- The visible top of a mobile robot's base, between its side skin and a narrower neck above.
- Datum: top face of the steel chassis plate, robot's centre.
- Side skin: 950 x 650 mm with 120 mm corners, ending 15 mm below the datum.
- Neck: walls 790 x 504 mm outside and 3 mm thick, their lower edge 4 mm above the datum.
- An electronics tray, 530 x 404 mm, and four 40 mm posts at (±360, ±170) come up through the middle.
- Two scanners, 60 mm square and turned 45°, stand at (408, 258) and (-408, -258) and need a free view outward.
- M4 threads at (0 and ±260, ±241), with 7 mm sleeves round the screws. From 3 mm above the datum each sleeve widens to a 14 mm collar, which holds the cover down.
- Light knocks; 5 to 40 °C.
- 200 a year; no tool above 5,000 dollars.

Large, shallow and curved at the corners, this cover suits vacuum forming: at 200 a year one raised tool is affordable and an injection mould is not. The material is ABS, 3 mm thick, which fits under the neck with 1 mm to spare.

The rim slopes at 45° from the side skin up to the top, so the sheet draws evenly and lifts off the tool. The edge on top is rounded by 9 mm. After forming, a router cuts the openings. The middle one is 776 x 412 mm: it passes tray and posts, and its edge is hidden inside the neck. Pockets at two opposite corners free the scanners.

The six screw holes are 9 mm round the 7 mm sleeves. The corner holes lie 354 mm from the middle. Routed at 20 °C, the cover sees a change of 20 K at most: ABS then grows about 0.55 mm more than steel there, and the 1 mm of play takes that up, with 0.45 mm left for errors in the holes' places.

The part in OpenSCAD (millimetres):

```openscad
// Shoulder cover. Z = 0 is the upper end of the side skin, 15 mm below the top face of the chassis plate.

$fn = 192;

LENGTH = 950;
WIDTH = 650;
CORNER_R = 120;
END = LENGTH / 2;
SIDE = WIDTH / 2;
SKIRT_TOP = 195;
SHOULDER_TOP = 213;
SHOULDER_T = 3;
BEVEL = SHOULDER_TOP - SKIRT_TOP;
SEAM = 0.5;
NECK_X = 395;
LIDAR_OUT = 61;
LIDAR_BASE = 60;
LIDAR_POCKET = [350, 228];
LIDAR_ROOM = LIDAR_BASE + 6;
POCKET_INSET = 8;
SHOULDER_HOLE = 9;
CASTOR_X = 365;
CASTOR_Y = 215;
BOTH = [1, -1];  // a point, then its twin across the centre
ARC_STEPS = 8;
eps = 1;

function opposite(spots) = [for (s = BOTH, spot = spots) s * spot];

SHOULDER_SCREWS = opposite([for (x = [-260, 0, 260]) [x, 241]]);

module area(x0, x1, y0, y1, r = 0) {
    translate([x0 + r, y0 + r])
        offset(r = r)
            square([x1 - x0 - 2 * r, y1 - y0 - 2 * r]);
}

module footprint(inset) {
    area(-END + inset, END - inset, -SIDE + inset, SIDE - inset, CORNER_R - inset);
}

// The bevelled top of the base, less a skin of the given thickness, and run on below its rim by drop.
module shoulder_form(under, drop = 0) {
    inset = under * sqrt(2);
    top = BEVEL - under;
    r = 9 - under;
    arc_x = CORNER_R - inset - top - r * tan(22.5);
    profile = concat(
        [[0, -drop], [CORNER_R - inset + drop, -drop]],
        [for (i = [0 : ARC_STEPS])
            let (a = 45 + 45 * i / ARC_STEPS)
            [arc_x + r * cos(a), top - r + r * sin(a)]],
        [[0, top]]
    );
    hull()
        for (sx = BOTH, sy = BOTH)
            translate([sx * (END - CORNER_R), sy * (SIDE - CORNER_R), 0])
                rotate_extrude()
                    polygon(profile);
}

module lidar_opening() {
    offset(r = 4.5) offset(delta = -4.5)
        intersection() {
            difference() {
                union() {
                    area(LIDAR_POCKET[0], END, LIDAR_POCKET[1], WIDTH, 8);
                    translate([CASTOR_X, CASTOR_Y]) rotate(45) translate([LIDAR_OUT, 0])
                        area(-LIDAR_ROOM / 2, LIDAR_ROOM, -LIDAR_ROOM / 2, LIDAR_ROOM / 2, 12);
                }
                translate([CASTOR_X, CASTOR_Y]) rotate(45) translate([LIDAR_OUT, 0])
                    area(-SIDE, SIDE, -SIDE, -LIDAR_ROOM / 2);
            }
            footprint(POCKET_INSET);
        }
}

module shoulder_openings() {
    for (a = [0, 180])
        rotate(a) lidar_opening();
    area(-NECK_X + 7, NECK_X - 7, -206, 206, 12);
}

intersection() {
    difference() {
        shoulder_form(0, -SEAM);
        shoulder_form(SHOULDER_T, 1);
    }
    linear_extrude(height = BEVEL + eps)
        difference() {
            footprint(2 * SEAM);  // the trimmed rim has no knife edge
            shoulder_openings();
            for (spot = SHOULDER_SCREWS)
                translate(spot) circle(d = SHOULDER_HOLE);  // wide, so that the plastic can grow
        }
}
```
